- Sets the starting height of a bottle jack and passes its force to the press's head: up to 65 kN, at any setting.
- Datum: the ram's top face. The ram is 29.9 mm outside, with an M20 x 2.5 thread in its top 25 mm and a 21.5 mm bore below, free to 118 mm down.
- With the screw home, the head's flat seat is 20 mm above the datum. A fixed cup, 30 mm in bore, surrounds the top 10 mm.
- A cap with a 30 mm bore is fitted over the screw's upper end in assembly, and stands 6 mm above the datum when the jack is shut.
- Extension: 60 mm, turned by hand or with a 5 mm bar, unloaded.
- A bought M8 x 16 screw and a 21 x 4 mm washer at the lower end stop it from coming out.
- Damp workshop; 4,000 a year.

Sixty millimetres of travel and 25 mm of engaged thread make the shank 85 mm long. The saddle on top is 29 mm across, so it enters both the cup and the cap's 30 mm bore, and 20 mm high to reach the seat.

Under the saddle a 4 mm neck of 16.6 mm clears the thread's run-out, so that the saddle lands flat on the ram. The neck is the weakest section when the screw is out: 65 kN / 216 mm² = 300 MPa. C45 toughened to 28 HRC carries that, and zinc plating keeps the thread free.

A 5 mm cross hole, 5 mm above the saddle's underside, takes the bar. With the jack shut it is mostly hidden in the cap, so the user pumps the ram out a little first. I accept that, because the cup covers the upper half. The lower end is tapped M8, 14 mm deep, for the 12 mm of screw that passes the washer.

CAD program (CadQuery, mm):

```python
"""Extension screw, upright, with its lower end on z = 0; when it is home, the ram's top face is at z = SCREW_L."""

from math import radians, tan
import cadquery as cq

CUP_H = 10
FOOT_BOLT_D = 8
BREAK = 0.5
SCREW_D = 20
SCREW_L = 85
SCREW_ROOT = 16.6
SCREW_NECK = 4
SADDLE_D, SADDLE_H, STOP_TAP_D, STOP_TAP_L = 29, 20, 6.8, 14  # the cap goes on over the saddle
KNURL_L, TOMMY_D = SADDLE_H - CUP_H, 5  # below the cup the saddle is knurled, and has a hole for a tommy bar
CONE = 1 / tan(radians(59))  # depth of a drill's point, for each mm of radius

screw = (
    cq.Workplane("XY")
    .circle(SCREW_D / 2)
    .extrude(SCREW_L - SCREW_NECK)
    .faces("<Z")
    .edges()
    .chamfer((SCREW_D - SCREW_ROOT) / 2)
)
neck = cq.Workplane("XY", origin=(0, 0, SCREW_L - SCREW_NECK)).circle(SCREW_ROOT / 2).extrude(SCREW_NECK)
saddle = (
    cq.Workplane("XY", origin=(0, 0, SCREW_L))
    .circle(SADDLE_D / 2)
    .extrude(SADDLE_H)
    .edges("%CIRCLE")
    .chamfer(BREAK)
)
tommy_hole = (
    cq.Workplane("YZ", origin=(0, 0, SCREW_L + KNURL_L / 2))
    .circle(TOMMY_D / 2)
    .extrude(SADDLE_D, both=True)
)

# for the bolt and washer that stop it in the ram
tip = STOP_TAP_L + 6
bolt_hole = (
    cq.Workplane("XZ")
    .polyline([
        (0, 0),
        (FOOT_BOLT_D / 2, 0),
        (FOOT_BOLT_D / 2, STOP_TAP_L),
        (STOP_TAP_D / 2, STOP_TAP_L),
        (STOP_TAP_D / 2, tip - STOP_TAP_D / 2 * CONE),
        (0, tip),
    ])
    .close()
    .revolve(360, (0, 0, 0), (0, 1, 0))
)

result = screw.union(neck).union(saddle).cut(tommy_hole).cut(bolt_hole)
```
